Inside a painting robot's wrist a 12 mm shaft feeds the last reducer and carries a bevel gear 32 mm across, and this part holds the shaft's two 12 × 24 × 6 mm ball bearings. Along the shaft from the point where the gear axes cross, the gear ends at 28 mm, the bearings lie at 29 to 35 and 43 to 49 mm, and the reducer's back is at 50 mm; the aluminium housing is bored 38 mm up to 45.8 mm and 48 mm beyond, and shaft, gear and bearings go in from the reducer's end as one unit. The gear pushes sideways with about 52 N and toward the reducer with about 13 N, at up to 2,800 rpm in grease, and 300 are needed a year.

The housing's bore has to pass a 32 mm gear, but the bearings are only 24 mm across. This sleeve fills the 7 mm between them all round. I turn it from C45, which holds a bearing fit better than soft metal and keeps both seats on one axis.

It is 21.5 mm long, from 28.5 to 50 mm, so it clears the gear's back by 0.5 mm. The outside is 37.97 mm, a sliding fit in the housing with room for a film of retaining compound.

The bearing seats are 23.99 mm, a light press. Between them the bore narrows to 21 mm and forms two shoulders. The second shoulder stands 0.1 mm short of its bearing, so the outer rings aren't clamped against each other.

A 46 mm collar, 4 mm thick, sits in the wider bore with 0.2 mm free behind it. The gear's thrust pushes it against the reducer, which fixes its place.

CAD program (CadQuery, mm):

```python
"""Bearing sleeve."""

import cadquery as cq

SPIGOT_PLAY = 0.06
PRESS = 0.02
SW17_REAR = 22
J6_SEAT_X = 72
MITRE_BACK = 28
SLEEVE_D = 38
SLEEVE_FLANGE = 46
NOSE_BEARING_X = (29, 43)

SMALL_SEAT = (24 - PRESS / 2) / 2
SLEEVE_R, SLEEVE_ENDS = (SLEEVE_D - SPIGOT_PLAY / 2) / 2, (MITRE_BACK + 0.5, J6_SEAT_X - SW17_REAR)  # the gear's thrust seats the sleeve on the reducer

outside = [
    (SLEEVE_R - 0.5, SLEEVE_ENDS[0]),
    (SLEEVE_R, SLEEVE_ENDS[0] + 0.5),
    (SLEEVE_R, SLEEVE_FLANGE),
    (23, SLEEVE_FLANGE),
    (23, SLEEVE_ENDS[1] - 0.5),
    (22.5, SLEEVE_ENDS[1]),
]
bore = [
    (12.5, SLEEVE_ENDS[0]),
    (SMALL_SEAT, NOSE_BEARING_X[0]),
    (SMALL_SEAT, NOSE_BEARING_X[0] + 6),
    (10.5, NOSE_BEARING_X[0] + 6),
    (10.5, NOSE_BEARING_X[1] - 0.1),
    (SMALL_SEAT, NOSE_BEARING_X[1] - 0.1),
    (SMALL_SEAT, SLEEVE_ENDS[1] - 0.5),
    (12.5, SLEEVE_ENDS[1]),
]

result = (
    cq.Workplane("XZ")
    .polyline(outside + bore[::-1])
    .close()
    .revolve(360, (0, 0, 0), (0, 1, 0))
)
```
